Please design the worm for our joint drive. It turns a bronze wheel of 32 teeth: normal module 1.25, right-hand helix of 5.5°, 8 mm wide, axis 26.6 mm away and square to yours. The wheel may load it with 16.9 N m either way, and must not be able to turn it back easily.

Measure along the worm from the wheel's axis. It goes in from one end of a Ø16 bore. On each side a thrust bearing (8 x 16 x 5) faces it at 12.5 mm, and a radial bearing (bore 8) ends at 23. On the driven side, disc springs of 8.2 bore and a drag washer of 8.3 bore sit between 24.4 and 27. They press on the gear beyond them with 220 N, and drag it with at least 0.15 N m. Then comes a spur gear of 6 mm bore, from 27 to 37.5, with an M3 set screw at 34.75. It brings 1.4 N m at 115 rpm. Everything runs in grease. We need 30 a year.

The wheel's pitch radius is 20.1 mm, so 16.9 N m pushes along the worm with 840 N. The springs add 220 N toward the driven side, so up to 1060 N goes through square shoulders at ±12.5 into the thrust bearings. The radial bearings slide on Ø8 journals, so their balls carry none of it.

A single start with a 3.95 mm lead on a 6.5 mm pitch radius gives 5.5°. By itself that resists being driven back only while the friction stays above 0.09, and grease can bring it down to 0.05. The wheel's 840 N then turns the worm with 0.23 N m, so the drag washer is needed: with its 0.15 N m the worm still holds 10.8 N m at the wheel, and it holds the full 16.9 N m down to a friction of 0.065. The tip is then Ø15.5, which still passes through the Ø16 bore. Full thread runs 18 mm, well past the few millimetres on either side of the middle where the teeth touch. The groove is 0.1 mm wide of nominal for backlash.

It is turned from 42CrMo4, with thread and both journals cut in one chucking so they run true; the journals are ground after hardening. The Ø8 carries on to 27 mm to guide springs and washer, then steps to Ø6, where 1.4 N m gives 33 MPa. A notch 0.5 mm deep there takes the set screw, so the gear can't creep along.

The model, in build123d:

```python
"""Worm. Its shoulders bear on two thrust ball bearings (up to 1060 N at slip, with the drag springs; 5 kN static rating); the radial bearings slide on its journals."""

import math
from build123d import *

WORM_Y, WORM_MODULE, WHEEL_TEETH, HELIX, WORM_PLAY = -26.6, 1.25, 32, 5.5, 0.1
WORM_LEAD = math.pi * WORM_MODULE / math.cos(math.radians(HELIX))
WORM_R = -WORM_Y - WHEEL_TEETH * WORM_LEAD / math.tau
WORM_HALF, WORM_SHOULDER, WORM_END, JOURNAL_D, GEAR_SEAT_D = 9, 12.5, 37.5, 8, 6
WORM_BEARING_W = 5
THRUST_W = 5
THRUST_SHIM = 0.5
WORM_BEARING_X = WORM_SHOULDER + THRUST_W + THRUST_SHIM
WORM_SPAN = WORM_BEARING_X + WORM_BEARING_W
SPUR_W = 4.5
SPUR_X = 27.5
DRAG_BOSS = 0.5
CUT = Mode.SUBTRACT


def revolved(profile):
    """A solid about Z from (radius, z) corners."""
    return Solid.revolve(Face(Wire.make_polygon([(r, 0, z) for r, z in profile])), 360, Axis.Z)


def turn(profile):
    """The turned body of a piece."""
    add(revolved(profile))


def worm_thread(module, lead, pitch_r, z0, z1):
    """A single right-hand groove from z0 to z1, centred on +X at z = 0."""
    root, top = pitch_r - 1.25 * module, pitch_r + 1.2 * module
    half = lambda r: lead / 4 + WORM_PLAY / 2 + (r - pitch_r) * math.tan(math.radians(20))
    section = Face(Wire.make_polygon([(root, 0, -half(root)), (top, 0, -half(top)), (top, 0, half(top)), (root, 0, half(root))]))
    one_turn = Solid.sweep(section, Wire([Edge.make_helix(lead, lead, pitch_r)]), is_frenet=True)
    for k in range(math.floor(z0 / lead - 0.4), math.ceil(z1 / lead + 0.4)):
        add(Pos(0, 0, k * lead) * one_turn, mode=CUT)


def outline(*corners):
    """A face from corners (x, y) or (x, y, radius), which run counter-clockwise."""
    face = Face(Wire.make_polygon([c[:2] for c in corners]))
    for x, y, r in (c for c in corners if len(c) == 3):
        face = face.fillet_2d(r, [min(face.vertices(), key=lambda v: math.hypot(v.X - x, v.Y - y))])
    return face if face.normal_at().Z > 0 else -face


def oblong(x0, x1, y0, y1, r=0):
    return outline(*((x, y, r) if r else (x, y) for x, y in ((x0, y0), (x1, y0), (x1, y1), (x0, y1))))


def slab(face, z0, z1, mode=Mode.ADD, on=Plane.XY):
    """Extrudes a sketch from z0 to z1 of a plane."""
    for f in face.faces():
        extrude(on.offset(z0).location * f, amount=z1 - z0, dir=on.z_dir, mode=mode)


GEAR_SET_X = (SPUR_X + SPUR_W + WORM_END) / 2

r, s, tip, neck, step = JOURNAL_D / 2 - 0.003, GEAR_SEAT_D / 2 - 0.005, WORM_R + WORM_MODULE, 4.9, SPUR_X - DRAG_BOSS
with BuildPart() as worm:
    turn([(0, -WORM_SPAN), (r - 0.4, -WORM_SPAN), (r, 0.4 - WORM_SPAN), (r, -WORM_SHOULDER), (neck, -WORM_SHOULDER), (neck, 1 - WORM_SHOULDER), (tip, -WORM_HALF), (tip, WORM_HALF), (neck, WORM_SHOULDER - 1),
          (neck, WORM_SHOULDER), (r, WORM_SHOULDER), (r, step - 0.3), (r - 0.3, step), (s, step), (s, WORM_END - 0.3), (s - 0.3, WORM_END), (0, WORM_END)])
    worm_thread(WORM_MODULE, WORM_LEAD, WORM_R, -WORM_SHOULDER, WORM_SHOULDER)
    slab(oblong(-r, r, GEAR_SEAT_D / 2 - 0.5, r + 1), GEAR_SET_X - 1.6, GEAR_SET_X + 1.6, CUT)  # notch for the gear's set screw

result = worm.part
```
